- Backbone of a desktop router's carriage: it joins the cross rods behind it to the upright tool guide in front.
- Datum: x from the plate's middle, z from the table.
- Rods: 12 mm, at z 137 and 217, in four bushings (16 mm outside, 20 long) at x ±25.
- Tool guide: a plate 76 mm wide, z 190 to 286, on the front face. It has two 6 mm pins at (±30, 252), M4 bolts at (±13, 241) and (±13, 263), and two 3 mm wood screws at (±8, 195).
- Below the guide, the clamp plate that carries the tool slides past the front face, 1 mm away, between z 122 and 190.
- Behind: a backing block above z 233, which shares the pins and bolts, a motor shelf 12 mm thick, underside z 193, and a nut bracket at x -7, screwed at z 152 and 183.
- Two limit switches, 20 x 10 x 6.4 mm, lie on the back face, each on two 2.2 mm tapping screws: at (-28.4, 163.25) and (-28.4, 172.75), and at (31.4, 173.25) and (31.4, 182.75).
- Switch leads cross at (0, 252).
- Load: 20 N at a cutter tip at z 80, and 130 N there if an axis stalls.
- The tool guide must stay square to the rods.
- Indoors, dusty. 20 a year.

A 130 N stall at z 80 pulls the lower bushings with 130 x 137/80 = 223 N, or 111 N each. Cable ties of 220 N hold that, so the bushings can lie straight in a routed plywood plate, 12 mm thick and 76 x 162 mm.

**Back face.** Cradles 3 mm deep seat the bushings. The rods would then press 1 mm into the wood, so grooves 2 mm deep give them 1 mm of air. A housing 4 mm deep takes the motor shelf.

**Front face.** The tool guide must lie flat, and below it the clamp plate passes 1 mm away, so the ties sit in channels 1.5 mm deep. Under a bushing's tie, 12 - 3 - 1.5 = 7.5 mm of wood remains. A further channel takes a tie round the shelf; the shelf's housing lies behind it, so 12 - 4 - 1.5 = 6.5 mm remains there.

**Squareness.** Bolts with 0.5 mm of play, 26 mm apart, could let the guide lean by about a degree. Two pins pressed into 5.8 mm holes, 60 mm apart, prevent that.

The nut bracket's screws are countersunk in front, to clear the clamp plate.

CAD program (CadQuery, mm):

```python
"""Carriage plate, built lying flat: y is the brief's z, and z runs from the back face at 0 to the front face at 12."""

from math import sqrt
import cadquery as cq

PLY = 12
CORNER = 2.2  # inside corners and dog-bone reliefs, for a 4 mm cutter
ROUND = 3  # outside corners of the small plates
PLAY = 0.1  # of a glued housing
HOUSING_DEPTH = 4
PILOT = 2.1
CLEAR_M3 = 3.4
CLEAR_M4 = 4.5
SINK = 6
BUFFER = 3  # height of the rubber feet and end buffers
ROD_D, BUSH_D, BUSH_LENGTH = 12, 16, 20
ROD_PRESS = 0.2
SMALL_LEAD_IN = 0.5
CRADLE, ROD_RELIEF, ROD_AIR = 3, 10, 1  # a bushing's cradle; a groove keeps the plywood off the rod
TIE_CHANNEL = 4
TIE_CHANNEL_DEPTH = 1.5
HEAVY_SLOT = (3, 7)
HEAVY_CHANNEL = 6
SWITCH, SWITCH_HOLES = (20, 10, 6.4), 9.5
LEVER_TRIP = 3.2
LEVER_OVER = 1.1
SMALL_PILOT, SMALL_PILOT_DEPTH = 1.6, 9.5
X_ROD_Z = (137, 217)
CARRIAGE_WIDTH, CARRIAGE_Z = 76, (124, 286)
CARRIAGE_EYE, CARRIAGE_EYES = 2, [(-10, 281), (10, 281)]
CARRIAGE_BUSH_X, CARRIAGE_TIE_X = 25, 28
X_BRACKET_X = -7
X_BRACKET_SCREWS = (152, 183)
SHELF_Z = 193
GUIDE_BOLTS = [(x, z) for x in (-13, 13) for z in (241, 263)]
GUIDE_PINS = [(-30, 252), (30, 252)]
PIN_D = 6
X_SWITCH_Z = (168, 178)
CABLE_WAY, CABLE_WAY_Z = 6, 252  # for the Z switches' leads
GUIDE_HEIGHT = 96
GUIDE_FOOT = CARRIAGE_Z[1] - GUIDE_HEIGHT
GUIDE_SCREWS = [(x, GUIDE_FOOT + 5) for x in (-8, 8)]
SIDES = (-1, 1)

SET_BACK = SWITCH[1] / 2 + LEVER_TRIP - LEVER_OVER
SWITCH_EYE_X = (
    -CARRIAGE_WIDTH / 2 + SET_BACK + SWITCH[1] / 4,
    CARRIAGE_WIDTH / 2 + BUFFER - SET_BACK - SWITCH[1] / 4,
)
SWITCH_EYES = [(x, z + side * SWITCH_HOLES / 2) for x, z in zip(SWITCH_EYE_X, X_SWITCH_Z) for side in SIDES]


def dogbones(points, width, height):
    """Centres of the reliefs at the inside corners of pockets."""
    step = CORNER / sqrt(2) - 0.05
    return [(x + i * (width / 2 - step), y + j * (height / 2 - step)) for x, y in points for i in SIDES for j in SIDES]


CARRIAGE_BUSHES = [(side * CARRIAGE_BUSH_X, z) for side in SIDES for z in X_ROD_Z]
CARRIAGE_TIES = [(side * CARRIAGE_TIE_X, z) for side in SIDES for z in X_ROD_Z]
SLOT_SPAN = BUSH_D + HEAVY_SLOT[0] - 2 * PLAY  # between the middles of the two slots of a heavy tie
CARRIAGE_SLOTS = [(x, z + side * SLOT_SPAN / 2) for x, z in CARRIAGE_TIES for side in SIDES]
CARRIAGE_RELIEF_DEPTH = CRADLE - (BUSH_D - ROD_D) / 2 + ROD_AIR

# Flat pockets on whose floor and two edges a bushing lies
CRADLE_LENGTH = BUSH_LENGTH + PLAY
CRADLE_CHORD = round(2 * sqrt(CRADLE * (BUSH_D - CRADLE)), 1)

BACK = cq.Workplane("XY")
FRONT = cq.Workplane("XY", origin=(0, 0, PLY))

plate = (
    cq.Workplane("XY")
    .center(0, sum(CARRIAGE_Z) / 2)
    .rect(CARRIAGE_WIDTH, CARRIAGE_Z[1] - CARRIAGE_Z[0])
    .extrude(PLY)
    .edges("|Z")
    .fillet(ROUND)
)

# Back face: bushing cradles, rod reliefs, shelf housing and switch pilots
plate = (
    plate.copyWorkplane(BACK)
    .pushPoints(CARRIAGE_BUSHES)
    .rect(CRADLE_LENGTH, CRADLE_CHORD)
    .cutBlind(CRADLE)
    .copyWorkplane(BACK)
    .pushPoints(dogbones(CARRIAGE_BUSHES, CRADLE_LENGTH, CRADLE_CHORD))
    .circle(CORNER)
    .cutBlind(CRADLE)
    .copyWorkplane(BACK)
    .pushPoints([(0, z) for z in X_ROD_Z])
    .rect(CARRIAGE_WIDTH, ROD_RELIEF)
    .cutBlind(CARRIAGE_RELIEF_DEPTH)
    .copyWorkplane(BACK)
    .pushPoints([(0, SHELF_Z + PLY / 2 + PLAY / 2)])
    .rect(CARRIAGE_WIDTH, PLY + PLAY)
    .cutBlind(HOUSING_DEPTH)
    .copyWorkplane(BACK)
    .pushPoints(SWITCH_EYES)
    .circle(SMALL_PILOT / 2)
    .cutBlind(SMALL_PILOT_DEPTH)
)

# Front face: the ties lie below the faces that are bolted together
plate = (
    plate.copyWorkplane(FRONT)
    .pushPoints(CARRIAGE_TIES)
    .slot2D(BUSH_D - 2 + HEAVY_CHANNEL, HEAVY_CHANNEL, 90)
    .cutBlind(-TIE_CHANNEL_DEPTH)
    .copyWorkplane(FRONT)
    .pushPoints([(0, SHELF_Z + PLY / 2)])
    .rect(CARRIAGE_WIDTH, TIE_CHANNEL)
    .cutBlind(-TIE_CHANNEL_DEPTH)
    .copyWorkplane(FRONT)
    .pushPoints(CARRIAGE_SLOTS)
    .slot2D(HEAVY_SLOT[1], HEAVY_SLOT[0])
    .cutThruAll()
)

# Through holes; the guide pins are a press fit with a lead-in
plate = (
    plate.copyWorkplane(FRONT)
    .pushPoints(CARRIAGE_EYES)
    .hole(CARRIAGE_EYE)
    .copyWorkplane(FRONT)
    .pushPoints(GUIDE_BOLTS)
    .hole(CLEAR_M4)
    .copyWorkplane(FRONT)
    .pushPoints(GUIDE_SCREWS)
    .hole(PILOT)
    .copyWorkplane(FRONT)
    .pushPoints(GUIDE_PINS)
    .cskHole(PIN_D - ROD_PRESS, PIN_D - ROD_PRESS + 2 * SMALL_LEAD_IN, 90)
    .copyWorkplane(FRONT)
    .pushPoints([(0, CABLE_WAY_Z)])
    .hole(CABLE_WAY)
    .copyWorkplane(FRONT)
    .pushPoints([(X_BRACKET_X, z) for z in X_BRACKET_SCREWS])
    .cskHole(CLEAR_M3, SINK, 90)
)

result = plate
```
